- Carries the tyre of a driven wheel on an indoor robot.
- Datum: the face where the hub bears on a 16 mm spacer on the axle. "Out" is away from the robot.
- Axle: 12 mm, ending 15.5 out, with an M5 thread for a screw and a 20 mm washer. Its key is 4 wide and 12 long, centred 8 out, and stands 1.5 proud.
- Bearing housing: 42 mm diameter, ending 2 inward of the datum. The outer bearing's middle is 11 inward.
- Tyre: polyurethane, moulded on, 30 wide and 106 outside, its centre 10 inward.
- Loads: 2.8 N m peak torque; 300 N at the tread, half the loaded robot.
- 300 a year.

The tyre's centre lies inward of the face that locates the hub, so the hub is a cup that reaches back over the bearing housing. The tyre then runs 1 mm from the middle of the outer bearing, and the axle hardly bends.

It is turned from 6061-T6 billet. The rim is 92 mm across and 30 mm wide, which leaves 7 mm of tyre. The cup is 80 mm across and 25 mm deep: the rim is 6 mm thick, with 19 mm round the housing. A 5 mm web joins it to a 28 mm boss.

The boss is 16 mm long, to hold the whole key and stand 0.5 mm past the axle, so the washer clamps the hub and not the shaft. The keyway is broached. At peak torque the key presses with 2.8 / 0.006 = 467 N on 8 x 1.5 mm, or 39 MPa, which the aluminium bears easily.

CAD program (OpenSCAD, mm):

```openscad
// Wheel hub.

$fn = 192;

TRACK = 400;
TYRE_W = 30;
RIM_R = 46;
GEAR_X = 127;
SHAFT_L = 25;
COUPLING_HUB = 11;
COUPLING_GAP = 12;
BEARING_D = 12;
BEARING_W = 10;
SPACER_L = 6;
AXLE_X = GEAR_X + SHAFT_L + COUPLING_GAP;
COLLAR_L = 3;
BEARING_XS = [for (k = [0, 1]) AXLE_X + COUPLING_HUB + COLLAR_L + k * (BEARING_W + SPACER_L)];
CIRCLIP_X = BEARING_XS[1] + BEARING_W;
HUB_X = CIRCLIP_X + SPACER_L;
HUB_L = 16;
HUB_WEB = 5;
HUB_BOSS = 28;
HUB_CUP = 80;
eps = 0.01;

// A round piece about z, from the corners (diameter, z) of its half section.
module turned(profile) {
    rotate_extrude()
        polygon([for (p = profile) [p[0] / 2, p[1]]]);
}

HUB_BORE = BEARING_D + 0.03;
HUB_KEYWAY = [4, 7.8];  // DIN 6885

// Outside and cup of the wheel's hub, from the face that bears on the spacer.
lip = TRACK / 2 - TYRE_W / 2 - HUB_X;
outside = [
    [2 * RIM_R, lip],
    [2 * RIM_R, lip + TYRE_W],
    [HUB_BOSS, HUB_WEB],
    [HUB_BOSS, HUB_L - 1],
    [HUB_BOSS - 2, HUB_L]
];
cup = [
    [HUB_BORE + 1, 0],
    [HUB_CUP, 0],
    [HUB_CUP, lip + 1],
    [HUB_CUP + 2, lip]
];

module hub() {
    difference() {
        turned(concat(outside, [[HUB_BORE, HUB_L], [HUB_BORE, 0.5]], cup));
        translate([0, -HUB_KEYWAY[0] / 2, -eps])
            cube([HUB_KEYWAY[1], HUB_KEYWAY[0], HUB_L + 2 * eps]);
    }
}

hub();
```
